One key pattern opens every lock in a range of cabinets. Two go with each lock, so 200,000 are needed a year.

Distances are from the cap's outer face, where the key's shoulders stop:
- Cap slot 2.4 x 7.6 mm; keyway 2.5 x 7.3 mm, 22.3 mm deep.
- Two wards, 0.9 mm wide, one on each side of the keyway, 0.8 mm off centre in opposite directions: seen from the front with the slot upright, the right one lies below centre and the left one above. They reach to 0.5 mm from the middle plane.
- Five wafers, 1 mm thick, at 5.5 mm and then every 2.5 mm, sprung to alternate sides. They are level when the blade's half-widths there are 3.5, 2.75, 2, 2.75 and 2.75 mm.
- The tip must push aside a shutter with a 51° ramp, whose top edge lies 1 mm past centre.
- It goes in either way round, and hangs on a 20 mm split ring.

Because all keys are alike, the code is blanked with the outline instead of being cut key by key. Brass strip of 2 mm blanks and mills easily; nickel plating finishes it.

Both edges carry the same cuts, since the wafers press from both sides and the key must work either way round. Each cut has a 1.2 mm flat for its wafer, and a 0.75 mm step rises over 1.3 mm, a 30° flank that the wafers ride over.

A groove in each face, 1 mm wide and 0.6 mm deep, runs on a ward. The grooves lie on opposite sides of the centre, so 1.4 mm of brass remains under each; back to back they would leave 0.8 mm.

The tip is bevelled to 0.6 mm over 2.3 mm, so it lands on the shutter's ramp. The blade is 22 mm long. The flat bow has a wide eye for the ring.

CAD program (CadQuery, mm):

```python
"""Key."""

import cadquery as cq

face_z = 4
key_t, blade_w, blade_l = 2, 7, 22
ward_x, ward_w = 0.8, 1  # a groove in each face runs on a ward of the plug
ward_h = 0.6
runout_y = -2.5
runout_r = 8
tip_t, tip_l = 0.6, 2.3  # bevel of the tip
cut_first, cut_pitch, cut_flat = 5.5, 2.5, 1.2  # where the wafers ride
heights = {"A": 3.5, "B": 2.75, "C": 2}  # half the blade's width at a wafer
code = "ABCBB"
key_tip = [(1.9, -17.6), (2.5, -19.7), (0.25, -blade_l)]
key_bow = [(11.6, 20.8), (9.1, 6.2), (4.8, 3.4), (5, 0), (blade_w / 2, 0)]
bow_top, eye_w, eye_y = 23.4, 15, (17, 19.4, 21.2)


def wafer_z(i):
    return face_z - cut_first - i * cut_pitch


def key_edge():
    """One cut edge, from the first wafer to the tip."""
    return [(heights[c], wafer_z(i) - face_z + side * cut_flat / 2) for i, c in enumerate(code) for side in (1, -1)] + key_tip


half = key_bow + key_edge()
key = (
    cq.Workplane("XY")
    .polyline(half + [(-x, y) for x, y in reversed(half)])
    .threePointArc((0, bow_top), half[0])
    .close()
    .extrude(key_t)
    .edges("|Z")
    .filter(lambda e: e.Center().y > 1)
    .fillet(1)
)

eye = (
    cq.Workplane("XY")
    .moveTo(-eye_w / 2, eye_y[1] + 0.8)
    .threePointArc((0, eye_y[2]), (eye_w / 2, eye_y[1] + 0.8))
    .lineTo(eye_w / 2, eye_y[1] - 0.9)
    .lineTo(0, eye_y[0])
    .lineTo(-eye_w / 2, eye_y[1] - 0.9)
    .close()
    .extrude(key_t)
    .edges("|Z")
    .fillet(0.7)
)
key = key.cut(eye)

for side in (1, -1):  # grooves; the key goes in either way round
    groove = (
        cq.Workplane("YZ", origin=(-side * ward_x, 0, 0))
        .center(runout_y - blade_l / 2, key_t / 2 + side * (key_t / 2 - ward_h + runout_r))
        .slot2D(blade_l + 2 * runout_r, 2 * runout_r)
        .extrude(ward_w / 2, both=True)
    )
    key = key.cut(groove)

for side in (1, -1):  # bevelled tip
    bevel = (
        cq.Workplane("YZ", origin=(0, -blade_l, key_t / 2))
        .polyline([(0, side * tip_t / 2), (tip_l, side * key_t / 2), (0, side * key_t / 2)])
        .close()
        .extrude(blade_w, both=True)
    )
    key = key.cut(bevel)

result = key
```
